- Keeps a walking toy's foot level. It works parallel to the leg's lever, 12 mm ahead of it, while both rock 7.9° each way.
- Datum: the link's upper pivot; x is measured from the toy's mid-plane.
- Upper pivot: a fixed 3 mm shaft that ends at x = 27.5. Nothing else on that shaft keeps the link from sliding inboard.
- Lower pivot: 2.5 mm pin, 73.7 mm below, between cheeks 18.6 mm apart centred on x = 26.
- The lever's edge lies at x = 25.9 for most of the length.
- A 4.4 mm screw boss stands 3.4 mm ahead of the line between the pivots, 49 mm down.
- The shoe's collar has its inner face 1.4 mm ahead of the lower pin, up to 15 mm above it, and stays level with the foot.
- Load: the toy's 3.5 N on one toe, 32 mm ahead of the ankle.
- Play here shows as nodding.
- 100,000 a year.

The toe load gives 3.5 × 32 / 12 = 9.3 N of compression, little enough for a slim ABS bar of 3 × 3.6 mm.

A straight bar would touch both the screw boss and the shoe's collar. So the bar bows back by 3.5 mm, furthest in the lower half. The bow costs 9.3 × 3.5 / 5.4 = 6 MPa of bending. The bar lies from x = 26.4 to 30, just outboard of the lever.

The upper eye reaches inboard to x = 21.5 for 6 mm of bearing on the shaft. Its bore is blind, with the floor 0.3 mm past the shaft's end, so the link can't creep inboard and needs no clip. The lower eye is 18.2 mm long and fills the space between the cheeks, which keeps the link upright.

Both bores are only 0.12 mm over their pins. Over the 12 mm spacing, that is 0.6° of nod either way.

The model, in build123d:

```python
"""Left levelling link."""

import math
from functools import cache
from build123d import *

DRAFT = 1
RIB_DRAFT = 0.6
PIVOT_PLAY = 0.12  # on steel pins that carry gears or keep the toy upright; the core pins of these bores are lapped to size
HIP = (5, 95)
ANKLE = (HIP[0], 22)
CRANK_RISE, THROW = 18, 2.5
STRIDE = math.degrees(math.atan(THROW / CRANK_RISE))  # each hip swings this far either way
LEG_LENGTH = (HIP[1] - ANKLE[1]) / math.cos(math.radians(STRIDE))  # the toy stands at the end of a stride
LEG_X = 26  # seam of the legs, middle of the shoes
LINK_SHAFT_D = 3
LINK_SHAFT_END = 27.5
LINK_X, LINK_W, LINK_BOSS = (LEG_X + 0.4, LEG_X + 4), 3, (5.6, 21.5)  # diameter and inner end of its upper eye
LINK_BOW = [(0, 0), (0.3, -18), (3.5, -54), (3.5, -63)]  # y and z from that eye: it bows back past the shin's screw and the shoe's collar
CHEEK = (9.3, 11.3)
PIN_D = 2.5


def point(axis, u, v, w):
    """The point w along the axis; u and v are the other two coordinates in their usual order."""
    return Vector({"x": (w, u, v), "y": (u, w, v), "z": (u, v, w)}[axis])


def outline(corners, axis, w, grow=0):
    """A closed outline through corners (u, v, radius), moved outward by grow."""
    spots = [Vector(c[0], c[1]) for c in corners]
    hand = math.copysign(1, sum(a.cross(b).Z for a, b in zip(spots, spots[1:] + spots[:1])))
    runs = []
    for before, here, after, corner in zip(spots[-1:] + spots, spots, spots[1:] + spots[:1], corners):
        a, b = (here - before).normalized(), (after - here).normalized()
        turn = math.atan2(a.cross(b).Z, a.dot(b))
        tip = here + Vector(a.Y + b.Y, -a.X - b.X) * (hand * grow / (1 + a.dot(b)))
        r = max(corner[2] + grow * hand * math.copysign(1, turn), 0.1) if len(corner) > 2 and corner[2] else 0
        back = r * math.tan(abs(turn) / 2)
        runs.append([tip - a * back, tip + (b - a).normalized() * r * (1 / math.cos(turn / 2) - 1), tip + b * back] if r else [tip])
    runs = [[point(axis, p.X, p.Y, w) for p in run] for run in runs]
    edges = []
    for run, following in zip(runs, runs[1:] + runs[:1]):
        edges += [Edge.make_three_point_arc(*run)] if len(run) > 1 else []
        edges.append(Edge.make_line(run[-1], following[0]))
    return Wire(edges)


def prism(corners, axis, start, end, draft=DRAFT, grow=0):
    """The outline drawn from start to end along the axis, narrowing by the draft (widening, if that is negative)."""
    foot = outline(corners, axis, start, grow)
    if not draft:
        return Solid.extrude(Face(foot), point(axis, 0, 0, end - start))
    return Solid.make_loft([foot, outline(corners, axis, end, grow - abs(end - start) * math.tan(math.radians(draft)))], ruled=True)


def post(axis, at, d, start, end, draft=0):
    """A round post or hole, d across at its start, narrowing by the draft."""
    way = point(axis, 0, 0, end - start)
    plane = Plane(point(axis, *at, start), point(axis, 1, 0, 0), way)
    if not draft:
        return Solid.make_cylinder(d / 2, way.length, plane)
    return Solid.make_cone(d / 2, d / 2 - way.length * math.tan(math.radians(draft)), way.length, plane)


def turned(profile, axis, at=(0, 0), seam=(1, 0), angle=360):
    """The profile (radius, place along the axis) turned about the axis; three points in a list are an arc."""
    runs = [[point(axis, at[0] + r * seam[0], at[1] + r * seam[1], w) for r, w in (p if isinstance(p, list) else [p])] for p in profile]
    edges = []
    for run, following in zip(runs, runs[1:] + runs[:1]):
        edges += [Edge.make_three_point_arc(*run)] if len(run) > 1 else []
        edges += [Edge.make_line(run[-1], following[0])] if run[-1] != following[0] else []
    return Solid.revolve(Face(Wire(edges)), angle, Axis(point(axis, *at, 0), point(axis, 0, 0, 1)))


def waisted(axis, at, d, start, waist, end):
    """A long bore, which a pin from each half of the mould forms: d across where they meet."""
    r = lambda w: d / 2 + abs(w - waist) * math.tan(math.radians(RIB_DRAFT))
    return turned([(0, start), (r(start), start), (r(waist), waist), (r(end), end), (0, end)], axis, at)


def ankle_eye(at, parting):
    """The long eye at the foot of a lever or link; it fills the gap between the sole's cheeks."""
    ends = [LEG_X + side * (CHEEK[0] - 0.2) for side in (-1, 1)]
    r = lambda x: 2.85 - abs(x - parting) * math.tan(math.radians(RIB_DRAFT))
    return turned([(0, ends[0]), (r(ends[0]), ends[0]), (r(parting), parting), (r(ends[1]), ends[1]), (0, ends[1])], "x", at, (0, -1))


def ankle_bore(at):
    return waisted("x", at, PIN_D + PIVOT_PLAY, LEG_X - CHEEK[0], LEG_X, LEG_X + CHEEK[0])


def shaft_bore(at, d, mouth, floor):
    """A bore with a lead-in, for an end of the hip or link shaft."""
    r = (d + PIVOT_PLAY) / 2
    return turned([(0, mouth), (r + 0.5, mouth), (r, mouth + 0.5), (r, floor), (0, floor)], "x", at)


@cache
def make_left_levelling_link():
    spine, (d, inner), middle = [*LINK_BOW, (0.6, -LEG_LENGTH)], LINK_BOSS, sum(LINK_X) / 2
    bar = [(y + way * LINK_W / 2, z) for way in (-1, 1) for y, z in spine[::way]]
    with BuildPart() as link:
        add([prism(bar, "x", middle, x, RIB_DRAFT) for x in LINK_X])
        add([ankle_eye((0, -LEG_LENGTH), middle), *(post("x", (0, 0), d, middle, x, RIB_DRAFT) for x in (inner, LINK_X[1]))])
        add([shaft_bore((0, 0), LINK_SHAFT_D, inner, LINK_SHAFT_END + 0.3), ankle_bore((0, -LEG_LENGTH))], mode=Mode.SUBTRACT)
    return link.part


result = make_left_levelling_link()
```
